Under the dumper's skip, two lengthwise ribs stand with their inner faces 372.7 mm apart. The tipping cylinder pushes midway between them. Its pin's centre lies 70 mm below the skip's floor, and its eye is 40 mm across. Two lugs hold the pin, their centres 60 mm apart; they can be cut to suit your part.

Design the member that takes this push into the ribs and the floor. At relief pressure the cylinder gives 31.4 kN. The push points rearward along the floor and up into it, at 32 degrees to the floor when the skip is down and about 2 degrees at full tip. The underside gets mud and stones. One per machine, 400 a year.

The push runs mostly along the floor, so the member needs its greater depth that way. I use rectangular S355 tube, 63.5 × 38.1 × 4.76 mm, laid flat under the floor with the 63.5 mm side along it. A closed section also resists the twist from a pin that hangs below it.

The 38.1 mm height leaves 32 mm from its underside to the pin's centre, so the 40 mm eye turns with 12 mm to spare.

At relief pressure each lug brings 15.7 kN, 156 mm from the nearer rib: 2.45 kNm. With the skip down, bending about both axes gives about 300 MPa if the tube worked alone, against a yield of 355. The floor it is welded to helps.

It is sawn square to 372.65 mm, the distance between the ribs, and is welded to them and the floor, then coated with the skip.

The model, in CadQuery:

```python
"""Tip beam."""

import cadquery as cq

T6 = 6.35
RIB_X = 189.5
TIP_BEAM = (63.5, 38.1, 4.76)

length = 2 * RIB_X - T6
corner = 1.5

w, h, wall = TIP_BEAM


def bar(w, h, r):
    """A bar w by h along X, its long edges rounded to r."""
    return cq.Workplane("YZ").box(w, h, length).edges("|X").fillet(r)


result = bar(w, h, corner * wall).cut(
    bar(w - 2 * wall, h - 2 * wall, (corner - 1) * wall)
)
```
